A ride seat for one person hangs on a robot's tool flange through this plate, and every kilogram of it comes off the rider's allowance. From the flange's centre, with z towards the rider's feet: six M10 threads and a 10 mm dowel on a 160 mm circle (the dowel at z = 80, midway between two threads), a 96 mm centring collar, two 40 mm aluminium frame tubes across at z = 260 and 460, two 7/16 inch harness bolts at z = 190, 66 mm to each side, and a battery at z = 360 (184 × 120 mm, 78 mm high, four M6 screws on 230 × 80 mm) for which the seat leaves only 50 mm above the plate. The load is 147 kg, centred 335 mm ahead of the flange and at z = 450, shaken at up to 2.5 g; 400 plates are made a year.

The plate is a short, heavily bent cantilever that has to be light and join aluminium tubes, so it is 6061-T6, 25 mm thick. Plasma cuts the outline. The bore for the collar and the battery window are then milled, and the holes drilled.

At the outermost flange screws the load makes 3.6 kN × 0.5 m = 1.8 kN m. The net section of 213 × 25 mm sees 81 MPa there, against a yield of 240 in unwelded metal.

The outline follows the load: rounded at the flange, widening to 300 mm under the tubes. The battery is too tall to stand on top, so it hangs in a 200 × 130 mm window. That leaves a 50 mm strip on each side. The strips lie close to the tubes' welds, where the metal keeps only about 96 MPa, so they are the place to test first.

CAD program (build123d, mm):

```python
"""Adapter plate, from the flange's centre on its back face. The brief's z, towards the rider's feet, is y here; z here points from the flange to the seat."""

import math
from typing import NamedTuple
from build123d import *

PITCH = {3: 0.5, 4: 0.7, 5: 0.8, 6: 1, 8: 1.25, 10: 1.5, 12: 1.75, 16: 2, 20: 2.5, 24: 3}
POINT, JIG_POINT = math.tan(math.radians(20)), math.tan(math.radians(31))  # the cone of a carbide drill and of a large twist drill, per radius
DOWEL_D = 10
DOWEL_L = 20
TOOL_PCD = 160
TOOL_PILOT = 100
ADAPTER_T = 25
FRAME_REAR = 260
FRAME_MID = 460
SHOULDER_SLOT_Y, STRAP_BOLT_Z = 66, 190  # the shoulder straps are bolted to the adapter plate
ANCHOR_HOLE = 11.5


class Holes(NamedTuple):
    """Holes that go in against the plane's normal. kind: drill, notch, flat, ream, bore or tap; depth is the full diameter's, or the thread's."""
    plane: Plane
    spots: list
    d: float
    depth: float
    kind: str = "drill"
    pitch: float = 0
    drilled: float = 0  # a tapped hole's drilled depth, where it goes on
    reach: float = 0  # how high other metal stands beside it
    above: float = 0  # cast skin over the plane

    @property
    def lead(self):
        return self.pitch or PITCH[self.d]

    @property
    def core_d(self):
        return round(self.d - self.lead, 1)

    @property
    def core_depth(self):
        return self.drilled or self.depth + 3 * self.lead


class Seat(NamedTuple):
    """A milled face, bore or pocket: size is a diameter or (width, height, corner radius). Metal stands above the plane and, with rim, only so far in from the outline."""
    plane: Plane
    size: object
    depth: float = 0
    above: float = 0
    rim: float = 0
    lead: float = 0
    island: float = 0
    reach: float = 0


def polar(r, angle, across=0):
    c, s = math.cos(math.radians(angle)), math.sin(math.radians(angle))
    return r * c - across * s, r * s + across * c


def circle_of(r, count, start=0):
    return [polar(r, start + 360 * k / count) for k in range(count)]


def grid(w, h):
    return [(-w / 2, -h / 2), (w / 2, -h / 2), (w / 2, h / 2), (-w / 2, h / 2)]


def beside(plane, u, v, turn=0):
    return Plane(plane.location * Pos(u, v) * Rot(0, 0, turn))


def outline(corners):
    """A face from corners (u, v), each with its radius if it is round."""
    with BuildSketch() as sketch:
        add(Face(Wire.make_polygon([corner[:2] for corner in corners])))
        for corner in corners:
            if len(corner) > 2:
                fillet(sketch.vertices().sort_by_distance((*corner[:2], 0))[0], corner[2])
    return sketch.face()


def figure(size, grow=0):
    """A circle, or a rectangle (width, height, corner radius)."""
    with BuildSketch() as sketch:
        if not isinstance(size, tuple):
            Circle(size / 2 + grow)
        elif size[1] == 2 * size[2]:
            SlotOverall(size[0] + 2 * grow, size[1] + 2 * grow)
        else:
            RectangleRounded(size[0] + 2 * grow, size[1] + 2 * grow, size[2] + grow)
    return sketch.face()


def prism(shape, low, high, plane=Plane.XY, mode=Mode.ADD):
    """Extrudes a face, or a figure's size, between two heights over the plane."""
    face = shape if isinstance(shape, Face) else figure(shape)
    return extrude(plane.offset(low) * face, amount=high - low, dir=plane.z_dir, mode=mode)


def turned(profile, plane=Plane.XY, mode=Mode.ADD, arc=360):
    """Revolves corners (r, z) about the plane's normal."""
    return revolve(plane * (Plane.XZ * outline(profile)), Axis(plane.origin, plane.z_dir), arc, mode=mode)


def machine(*features):
    """Cuts seats and holes from the part that is being built."""
    cuts = []
    for f in features:
        if isinstance(f, Holes):
            r = f.d / 2
            profile = [(0, f.above + 1), (r, f.above + 1), (r, -f.depth)]
            if f.kind == "tap":
                profile += [(f.core_d / 2, -f.depth), (f.core_d / 2, -f.core_depth)]
            elif f.kind == "ream":
                profile += [(r - 0.15, -f.depth), (r - 0.15, -f.depth - (1 if f.d <= 25 else 0.5))]
            profile.append((0, profile[-1][1] - (f.kind not in ("flat", "bore")) * profile[-1][0] * (POINT if f.d <= 25 and f.kind != "notch" else JIG_POINT)))
            hole = turned(profile, mode=Mode.PRIVATE)
            cuts += [f.plane * Pos(*spot) * hole for spot in f.spots]
        elif isinstance(f.size, tuple):
            cuts.append(prism(f.size, -f.depth, f.above + 1, f.plane, Mode.PRIVATE))
        else:
            r, top = f.size / 2, f.above + 1
            mouth = [(r, -f.lead), (r + f.lead, 0), (r + f.lead, top)] if f.lead else [(r, top)]
            cuts.append(turned([(f.island / 2, top), (f.island / 2, -f.depth), (r, -f.depth), *mouth], f.plane, Mode.PRIVATE))
    if cuts:
        add(cuts, mode=Mode.SUBTRACT)


def dowel_hole(plane, spot, depth=DOWEL_L / 2 + 2):
    return Holes(plane, [spot], DOWEL_D, depth, "ream")


TOOL_BOLTS = circle_of(TOOL_PCD / 2, 6)
TOOL_DOWEL = (0, TOOL_PCD / 2)
ADAPTER_OUTLINE = [(-85, -102, 90), (85, -102, 90), (150, FRAME_REAR - 20, 20), (150, FRAME_MID + 14, 10), (-150, FRAME_MID + 14, 10), (-150, FRAME_REAR - 20, 20)]
ADAPTER_WINDOW, ADAPTER_STOCK = (200, 130, 20), 3
ADAPTER_TOP = Plane.XY.offset(ADAPTER_T)
STRAP_BOLTS = [(side * SHOULDER_SLOT_Y, STRAP_BOLT_Z) for side in (1, -1)]
BATTERY_SEAT, BATTERY_BOLTS = beside(ADAPTER_TOP, 0, (FRAME_REAR + FRAME_MID) / 2), grid(230, 80)
ADAPTER_CUTS = [Seat(plane, size, ADAPTER_T + 0.5, rim=ADAPTER_STOCK) for plane, size in ((ADAPTER_TOP, TOOL_PILOT - 4), (BATTERY_SEAT, ADAPTER_WINDOW))]
ADAPTER_JIG = [Holes(ADAPTER_TOP, TOOL_BOLTS, 11, ADAPTER_T + 1), dowel_hole(ADAPTER_TOP, TOOL_DOWEL, ADAPTER_T + 2),
               Holes(ADAPTER_TOP, STRAP_BOLTS, ANCHOR_HOLE, ADAPTER_T + 1), Holes(BATTERY_SEAT, BATTERY_BOLTS, 6, 12, "tap")]

with BuildPart() as plate:
    prism(outline(ADAPTER_OUTLINE), 0, ADAPTER_T)
    machine(*ADAPTER_CUTS, *ADAPTER_JIG)

result = plate.part
```
